A slow, heavily loaded wheel in a servo's gear train; 3,000 a year. Datum: thrust face of the bush above it, heights downward.

- Torque: 1.6 N m at stall, reversing, with shocks; about 280 rpm at full speed.
- Driver: 9 teeth, module 0.4, 20°, shift +0.4, axis 9 mm away, teeth from 0.15 to 3.05 mm. Reduction 4:1.
- It sits on a pinion of 11 teeth, module 0.5, shift +0.5, whose upper 2.6 mm is turned to Ø6 mm. The pinion is bored 2.52 mm right through, for the pin on which it turns. The pinion's end is at 0.15 mm.
- Below, another gear's teeth begin at 3.0 mm and can float up by 0.1 mm.
- A Ø7.2 mm hub stands 11.25 mm from the axis, beside the wheel.
- Greased, −10 to 60 °C.

4 × 9 gives 36 teeth. A shift of −0.4 answers the driver's +0.4, keeps the centres at 9 mm and brings the tip diameter to 14.88 mm. That passes the neighbouring hub by 0.21 mm.

The wheel is 2.6 mm wide. It uses the whole turned end of the pinion and stays at least 0.15 mm above the gear below.

At stall the teeth carry 1.6 / 0.0072 = 222 N, in both directions and with shocks. Hence 16MnCr5, turned, broached, hobbed and case hardened.

There is little metal for a key between the pinion and its bore. Instead the hole is a star that fits the pinion's own teeth, with 0.012 mm of interference over the tips, and every tooth carries its share. The hole is first drilled 5 mm, clear of the pinion's roots, and countersunk at 118° so that the pinion finds its way in.

The model, in build123d:

```python
"""Third wheel, drawn upside down: z = 0 is its upper face in the servo, 0.15 mm below the bush's thrust face, and +z points down."""

import math
from collections import namedtuple
from build123d import *

Stage = namedtuple("Stage", "module pinion wheel width shift thinning")
STAGE_3 = Stage(0.4, 9, 36, 2.6, 0.4, 0.01)
STAGE_4 = Stage(0.5, 11, 34, 5, 0.5, 0.01)
PRESSURE_ANGLE = 20
STAR_PRESS, STAR_FLANK, STAR_CONE = 0.012, 0.004, 118  # a pinion in its wheel: interference over the tips and across a tooth; angle of the lead-in
EDGE = 0.15


def polar(radius, degrees):
    return radius * math.cos(math.radians(degrees)), radius * math.sin(math.radians(degrees))


def pinion_tip(stage):
    return stage.module * (stage.pinion / 2 + 1 + stage.shift)


def wheel_tip(stage):
    return stage.module * (stage.wheel / 2 + 1 - stage.shift)


def stub_radius(stage):
    """A pinion's end is turned down to this radius and pressed into the star hole of its wheel."""
    return pinion_tip(stage) - stage.module


def star_bore(stage):
    """The drilled size of a star hole: it clears the roots of the pinion."""
    return round(2 * (stub_radius(stage) - stage.module), 1)


def gear_outline(module, teeth, shift, tip, thinning):
    """Involute teeth, the first on +x."""
    alpha = math.radians(PRESSURE_ANGLE)
    pitch = module * teeth / 2
    base, root = pitch * math.cos(alpha), pitch - module * (1.25 - shift)
    start = max(base, root)
    thickness = module * (math.pi / 2 + 2 * shift * math.tan(alpha)) - thinning

    def half_angle(radius):
        at = math.acos(min(base / radius, 1))
        return math.degrees(thickness / (2 * pitch) + math.tan(alpha) - alpha - math.tan(at) + at)

    radii = [start + (tip - start) * (k / 4) ** 1.5 for k in range(5)]
    step = 360 / teeth
    with BuildLine(mode=Mode.PRIVATE) as tooth:
        for side in (-1, 1):
            Spline(*[polar(r, side * half_angle(r)) for r in radii])
            if root < base:
                Line(polar(root, side * half_angle(base)), polar(base, side * half_angle(base)))
        ThreePointArc(polar(tip, -half_angle(tip)), (tip, 0), polar(tip, half_angle(tip)))
        ThreePointArc(polar(root, half_angle(start)), polar(root, step / 2), polar(root, step - half_angle(start)))
    with BuildSketch() as outline:
        make_face([edge.rotate(Axis.Z, k * step) for k in range(teeth) for edge in tooth.edges()])
    return outline.sketch


def wheel_outline(stage):
    return gear_outline(stage.module, stage.wheel, -stage.shift, wheel_tip(stage), stage.thinning)


def star_hole(stage):
    return gear_outline(stage.module, stage.pinion, stage.shift, stub_radius(stage) - STAR_PRESS / 2, stage.thinning + STAR_FLANK)


def with_star_hole(blank, stage, top):
    """The pinion enters through the countersink in the top face, which is the underside in the servo."""
    with BuildPart() as gear:
        add(blank)
        with Locations((0, 0, top)):
            CounterSinkHole(star_bore(stage) / 2, stub_radius(stage) + EDGE, counter_sink_angle=STAR_CONE)
        extrude(star_hole(stage), top, mode=Mode.SUBTRACT)
    return gear.part


stage = STAGE_3
next_stage = STAGE_4

with BuildPart() as disc:
    extrude(wheel_outline(stage), stage.width)

result = with_star_hole(disc.part, next_stage, stage.width)
```
